An oxy-fuel torch of 4.5 kg has to slide up and down by a knob and then be locked. Design its holder; 200 a year.

Datum: torch axis, underside of the carrying bar.
- Torch barrel: 32 diameter. A rack 8 wide on its right side reaches 21.4 from the axis. Collars at −70 and +149 end the movement; at least 120 is wanted.
- Bar: 20 thick, its front edge 28 behind the axis. Two M6 screws come down through it, at 10 left, 40 back and 10 right, 58 back.
- Knob spindle: runs front to back, 29.4 right and 30 below. Its pinion is 20 across and 12 wide, centred on the torch axis. An 8 mm journal lies behind it; the knob's 21 mm hub is the front journal. Washers bear on the holder 22 in front and 28 behind the axis.
- An M6 thumb screw from behind locks the barrel.

Radiant heat and spatter come from below.

Bore, spindle and bar seat must keep their places to each other, so I mill the holder from one block of 6061 aluminium. It stands the heat and adds little weight to the lift.

The body is 80 high. Between collars 219 apart that leaves 139 of movement, and it guides the barrel over 2.5 diameters. The bore is 32.05. A broached slot, 8.1 wide and reaching 22 from the axis, lets the rack pass and keeps the torch from turning.

From the front, one 21 mm hole takes both pinion and knob hub, so the spindle goes in from that side. An 8 mm hole behind it is the second bearing. Front and back faces are the washers' seats.

A tongue 20 thick runs back under the bar and takes the two M6 screws. The body rises 14 above it, and its back face meets the bar's front edge, which squares the holder. Below the tongue, the wall behind the bore is 12 thick, enough thread for the locking screw.

The part in OpenSCAD (millimetres):

```openscad
// Flame holder. The torch axis is X = Y = 0, with X to the right and Y to the back;
// the underside of the carrying bar is at Z = 606.

$fn = 96;

eps = 0.01;
BAR_Z = [606, 626];
FLAME_HOLES = [for (s = [-1, 1]) [s * 10, 49 + s * 9]];
FLAME_TONGUE = 70;
TORCH_D = 32;
HOLDER_Z = [540, 620];
TORCH_RACK_X = 15.4;
TORCH_RACK_HEIGHT = 6;
KNOB_TEETH = 18;
KNOB_Z = 576;
KNOB_X = TORCH_RACK_X + TORCH_RACK_HEIGHT - 1 + KNOB_TEETH / 2;
HOLDER_HALF = 22;
HOLDER_BACK = 28;
HOLDER_RIGHT = 46;
TONGUE_Z = BAR_Z[0] - 20;
LOCK_Z = 560;
HOLDER_BORE = TORCH_D + 0.05;
RACK_SLOT = 8.1;
RACK_SLOT_END = 22;
PINION_ROOM = 21;
JOURNAL_D = 8;
KNOB_FACE = 12;
CORNER_R = 6;
TONGUE_R = 12;

// Three rounded corners; the back left one is sharp.
module body() {
    hull() {
        for (p = [
            [-HOLDER_HALF + CORNER_R, -HOLDER_HALF + CORNER_R],
            [HOLDER_RIGHT - CORNER_R, -HOLDER_HALF + CORNER_R],
            [HOLDER_RIGHT - CORNER_R, HOLDER_BACK - CORNER_R]
        ])
            translate(p) circle(r = CORNER_R);
        translate([-HOLDER_HALF, HOLDER_BACK - CORNER_R]) square(CORNER_R);
    }
}

// The body with the flame tongue behind it, filleted where they meet.
module tongue() {
    body();
    translate([-HOLDER_HALF, 0]) square([2 * HOLDER_HALF, FLAME_TONGUE]);
    translate([HOLDER_HALF, HOLDER_BACK])
        difference() {
            translate([-eps, -eps]) square(TONGUE_R + eps);
            translate([TONGUE_R, TONGUE_R]) circle(r = TONGUE_R);
        }
}

// A hole towards the back, along +Y.
module drill_back(d, start, depth) {
    translate(start) rotate([-90, 0, 0]) cylinder(d = d, h = depth);
}

difference() {
    union() {
        translate([0, 0, HOLDER_Z[0]])
            linear_extrude(HOLDER_Z[1] - HOLDER_Z[0]) body();
        translate([0, 0, TONGUE_Z])
            linear_extrude(BAR_Z[0] - TONGUE_Z) tongue();
    }

    translate([0, 0, HOLDER_Z[0] - eps]) {
        // machine torch barrel 32
        cylinder(d = HOLDER_BORE, h = HOLDER_Z[1] - HOLDER_Z[0] + 2 * eps);
        translate([0, -RACK_SLOT / 2, 0])
            cube([RACK_SLOT_END, RACK_SLOT, HOLDER_Z[1] - HOLDER_Z[0] + 2 * eps]);
    }

    drill_back(PINION_ROOM, [KNOB_X, -HOLDER_HALF - eps, KNOB_Z], HOLDER_HALF + KNOB_FACE / 2 + 0.1 + eps);
    drill_back(JOURNAL_D, [KNOB_X, 0, KNOB_Z], HOLDER_BACK + eps);
    drill_back(6, [0, 0, LOCK_Z], HOLDER_BACK + eps);

    for (p = FLAME_HOLES)
        translate([p[0], p[1], TONGUE_Z - eps])
            cylinder(d = 6, h = BAR_Z[0] - TONGUE_Z + 2 * eps);
}
```
